Under each toe of a toy robot runs a free roller that carries the front of the foot over tile, wood and laminate. It turns on a fixed 3 mm steel pin, 7 mm above the floor. The bosses that hold the pin stand 25.4 mm apart. The opening in the sole is 25.6 mm wide and 15.2 mm long.

The robot drives at 0.19 m/s. The roller normally bears about 2.5 N, and up to 25 N when a child presses down on the foot. Nobody will ever oil it, and dust gets in. Plan for 200,000 pieces a year.

A 7 mm axis height makes the roller 14 mm across. At 0.19 m/s it turns about 260 times a minute on dry steel. Acetal suits that, and it needs neither bush nor grease.

The rim is 24 mm wide and clears the opening by 0.8 mm at each side. The hub is longer, 24.8 mm, so it meets the bosses first and the rim never rubs. That leaves 0.6 mm of end play.

A solid roller would be thick enough to sink and go out of round. This one is a rim and a 6 mm hub joined by a 2 mm web in the middle. The mould parts at the web, and each half draws its own side, with 0.5 to 1° of draft. The bore is formed from both ends too. It is 3.12 mm in the middle and opens slightly outward, with chamfers that help it onto the pin.

The part in build123d (millimetres):

```python
"""Roller."""

import math
from build123d import *

PIN_BORE = 3.2
ROLLER_D = 14
ROLLER_WIDE = 24


def tan(degrees):
    return math.tan(math.radians(degrees))


d = ROLLER_D
wide = ROLLER_WIDE
bore = PIN_BORE - 0.08
hub = 6
flare = 0.11
rim = 1.6

lean = wide / 2 * tan(1)
with BuildPart() as wheel:
    with BuildSketch(Plane.XZ):
        Polygon((bore / 2, 0), (d / 2, 0), (d / 2 - lean * 0.6, wide / 2), (d / 2 - rim, wide / 2), (d / 2 - rim - lean, 1), (hub / 2 + lean, 1),
                (hub / 2, wide / 2 + 0.4), (bore / 2 + flare + 0.3, wide / 2 + 0.4), (bore / 2 + flare, wide / 2 + 0.1), align=None)
        mirror(about=Plane.XZ)
    revolve(axis=Axis.Z)

result = wheel.part
```
